A metal flower stands on a flat stem, and one side of the stem needs foliage: a spray of leaves round the flower, flat enough to lie against the stem.

- Fixing: two M2 threads in the stem's face, one 25 mm straight below the other. The upper one is the datum.
- The flower's axis starts 6.5 mm to the right of the datum and 0.5 mm up, and points right, rising 5°. It is 27 mm long and widens to 42 mm. At its top, in the plane of the leaves, there is a gap of about 6 mm between petals.
- Leaves should reach about 45 mm above and to the right of the datum, with some below the flower.
- A leaf tip pushed sideways with 1 N while dusting must spring back.
- Visible, gold in colour, indoors; 1,000 a year.

Springing back decides the material. The furthest tip is about 67 mm from the upper screw, so 1 N gives 67 N mm at the stalk's root. A stalk 2.3 mm wide in 0.8 mm sheet has a section of 0.245 mm³, which means 273 MPa. Soft stainless would stay bent; hard spring stainless 301 is far from its yield.

Stalks, loops and four leaves are laser-cut as one flat piece, so there are no joints to break, and then gold-plated. Two round pads, 6.6 mm across with 2.2 mm holes, take the screws. Two curved stalks join them below the flower.

Three leaves stand above, one of them crossing the flower's edge through the gap between petals, and one hangs below. They are drawn 18 to 25 mm long. The leaf that stands nearly upright has a midrib and ten side veins, engraved 0.3 mm deep. That leaves 0.5 mm of sheet, and no vein crosses the loaded stalk.

The model, in CadQuery:

```python
"""Near sprig: the leaves on one side of the stem.

x runs to the right and y up. The upper screw, the brief's datum, lies at (-97, 206.5), and z = 0 is the face that lies on the stem.
"""

import math
import cadquery as cq

NEAR, FAR = -1, 1
SIDES = (NEAR, FAR)
M16, M2, M25 = 1.6, 2.0, 2.5
CLEAR = {M16: 1.8, M2: 2.2, M25: 2.7}
SPRIG_SCREWS = [(-97, 206.5), (-97, 181.5)]
SPRIG_T, STALK_W, VEIN_W, VEIN_DEPTH = 0.8, 2.3, 0.3, 0.3
SPRIG_LOOP = [[SPRIG_SCREWS[0], (-93, 198), (-90.5, 189)], [SPRIG_SCREWS[1], (-90, 189), (-85.2, 195)]]
NEAR_STALKS = [[SPRIG_SCREWS[0], (-95.3, 214), (-91, 220.7), (-84.5, 224.3), (-77.5, 231), (-70, 239)], [(-85.2, 224.2), (-86.7, 229.5)],
               [(-78, 230.3), (-74, 228.8)], [(-89.3, 189.8), (-84, 188.4)]]
NEAR_LEAVES = [((-86.5, 228.5), (-91, 248.5), 12.7), ((-70.7, 238.5), (-50, 252.2), 15), ((-75, 229), (-57.5, 223.3), 10.5), ((-85, 188.7), (-65, 178.5), 14.5)]  # foot, tip, width
NEAR_VEINED = NEAR_LEAVES[:1]


def polar(length, angle, start=(0, 0)):
    return start[0] + length * math.cos(math.radians(angle)), start[1] + length * math.sin(math.radians(angle))


def bearing_of(a, b):
    return math.degrees(math.atan2(b[1] - a[1], b[0] - a[0]))


def turned(point, angle, origin):
    """A point of a frame that lies at origin, turned by angle."""
    return polar(point[1], angle + 90, polar(point[0], angle, origin))


def rounded(corners):
    """A closed outline inside corners that are rounded by tangent arcs."""
    points = [cq.Vector(c[0], c[1]) for c in corners]
    count = len(points)
    ways = [(points[(k + 1) % count] - p).normalized() for k, p in enumerate(points)]
    lengths = [(points[(k + 1) % count] - p).Length for k, p in enumerate(points)]
    turns = [math.atan2(ways[k - 1].cross(w).z, ways[k - 1].dot(w)) for k, w in enumerate(ways)]
    wants = [c[2] * math.tan(abs(t) / 2) if len(c) > 2 else 1e6 for c, t in zip(corners, turns)]

    def room(k, other, length):
        want = wants[other % count]
        return length - min(want, length / 2) if want < wants[k] else max(length / 2, length - want)

    cuts = [min(wants[k], room(k, k - 1, lengths[k - 1]), room(k, k + 1, lengths[k])) if abs(turns[k]) > 1e-3 else 0 for k in range(count)]
    ends = [(p - ways[k - 1] * cuts[k], p + ways[k] * cuts[k]) for k, p in enumerate(points)]

    outline = cq.Workplane("XY").moveTo(ends[0][0].x, ends[0][0].y)
    for k, p in enumerate(points):
        start, end = ends[k]
        if k > 0 and (start - ends[k - 1][1]).Length > 1e-6:
            outline = outline.lineTo(start.x, start.y)
        if cuts[k] > 0:
            crest = p + (ways[k] - ways[k - 1]).normalized() * (cuts[k] * math.tan(abs(turns[k]) / 4))
            outline = outline.threePointArc((crest.x, crest.y), (end.x, end.y))
    return outline.close()


def band(points, width):
    """A strip with round ends along a smooth line through points."""
    points = [cq.Vector(*p) for p in points]
    ways = [(b - a).normalized() for a, b in zip(points, points[1:])]
    left, right = [], []
    for k, p in enumerate(points):
        before, after = ways[max(k - 1, 0)], ways[min(k, len(ways) - 1)]
        way = (before + after).normalized()
        aside = cq.Vector(-way.y, way.x) * (width / 2 / way.dot(after))
        end = way * (width / 2 * ((k == len(ways)) - (k == 0)))
        radius = (width / 2,) if k in (0, len(ways)) else ()
        left.append((*(p + end + aside).toTuple()[:2], *radius))
        right.append((*(p + end - aside).toTuple()[:2], *radius))
    return rounded(left + right[::-1])


def on_leaf(leaf, along_it, aside):
    foot, tip, width = leaf
    return turned((along_it * math.dist(foot, tip), aside * width), bearing_of(foot, tip), foot)


def leaf_outline(leaf):
    half = [(0.06, 0.33), (0.4, 0.58), (0.76, 0.33), (0.92, 0.09)]
    return rounded([(*on_leaf(leaf, -0.02, 0), 2), *[on_leaf(leaf, a, b) for a, b in half], (*on_leaf(leaf, 1.05, 0), 0.6), *[on_leaf(leaf, a, -b) for a, b in half[::-1]]])


def leaf_veins(leaf):
    """The midrib, and five veins to each side of it."""
    ribs = [(0.1, 0.33), (0.24, 0.4), (0.38, 0.37), (0.52, 0.28), (0.66, 0.17)]
    return [(on_leaf(leaf, 0.04, 0), on_leaf(leaf, 0.88, 0))] + [(on_leaf(leaf, a, 0.05 * s), on_leaf(leaf, a + 0.42 * b, b * s)) for a, b in ribs for s in SIDES]


part = cq.Workplane("XY").pushPoints(SPRIG_SCREWS).circle(3.3).extrude(SPRIG_T)
for stalk in SPRIG_LOOP + NEAR_STALKS:
    part = part.union(band(stalk, STALK_W).extrude(SPRIG_T))
for leaf in NEAR_LEAVES:
    part = part.union(leaf_outline(leaf).extrude(SPRIG_T))
part = part.cut(cq.Workplane("XY").pushPoints(SPRIG_SCREWS).circle(CLEAR[M2] / 2).extrude(SPRIG_T))

for leaf in NEAR_VEINED:
    for a, b in leaf_veins(leaf):
        along = cq.Plane(origin=(*a, SPRIG_T), xDir=(b[0] - a[0], b[1] - a[1], 0), normal=(0, 0, 1))
        vein = cq.Workplane(along).rect(math.dist(a, b), VEIN_W, centered=(False, True)).extrude(-VEIN_DEPTH)
        part = part.cut(vein)

result = part
```
